- What it does: carries one corner of a 2 kg quadcopter on the ground and softens its landing.
- Where it sits: under a flat carbon arm 11 mm wide, centred 101 mm inward from the motor's axis. The arm has no holes there, and none may be added.
- Along the arm, the nearest clip begins 19.5 mm from the foot's centre.
- What it must keep off the ground: a pad that hangs 6 mm below the arm's underside, and screw tips that hang 5 mm below it.
- Load: 5 N standing, more at touchdown, often while sliding along the ground. A forward slide runs at 55° to the arm's length.
- Outdoors: sun, dust, 0 to 40 °C.
- Quantity: 8,000 a year.

Rubber cushions the landing, and EPDM stands sun and weather. The height follows from the pad: 8 mm keeps it 2 mm off the ground.

Without holes in the arm the foot must be stuck on, so it is a plain block with a large flat top, 25 x 13 mm. It overhangs the arm by 1 mm a side. Standing, it bears 5 N on a sole of about 16 x 7 mm, or 0.045 MPa, and hardly squashes.

Most glues and tapes peel off EPDM. Both faces are therefore roughened and degreased, the rubber gets a primer for polyolefins, and a cyanoacrylate made for rubber joins them.

A sliding touchdown could catch a square end and peel the bond. Both lower ends are therefore rounded to 4.5 mm. A forward slide meets the long lower edges first, though, and if they were square the foot could still catch and peel. They are therefore rounded too, to 3 mm, and the rounding runs on up the four corners. It narrows the sole from 13 mm to 7 mm, but 0.045 MPa is still little.

The shape suits a simple press mould: one cavity forms the sole and sides, and a flat lid forms the face that is glued.

The model, in CadQuery:

```python
"""Foot. x runs along the arm; the sole is at z = 0, and the top is glued to the arm's underside."""

import cadquery as cq

FOOT_H = 8
FOOT_L, FOOT_W, FOOT_R = 25, 13, 4.5
FOOT_EDGE_R = 3  # a forward slide meets the long lower edges first

foot = (
    cq.Workplane("XY")
    .box(FOOT_L, FOOT_W, FOOT_H, centered=(True, True, False))
    .edges("|Y and <Z")
    .fillet(FOOT_R)
    .edges("|X and <Z")
    .fillet(FOOT_EDGE_R)  # it runs on round the ends and up the corners
)

result = foot
```
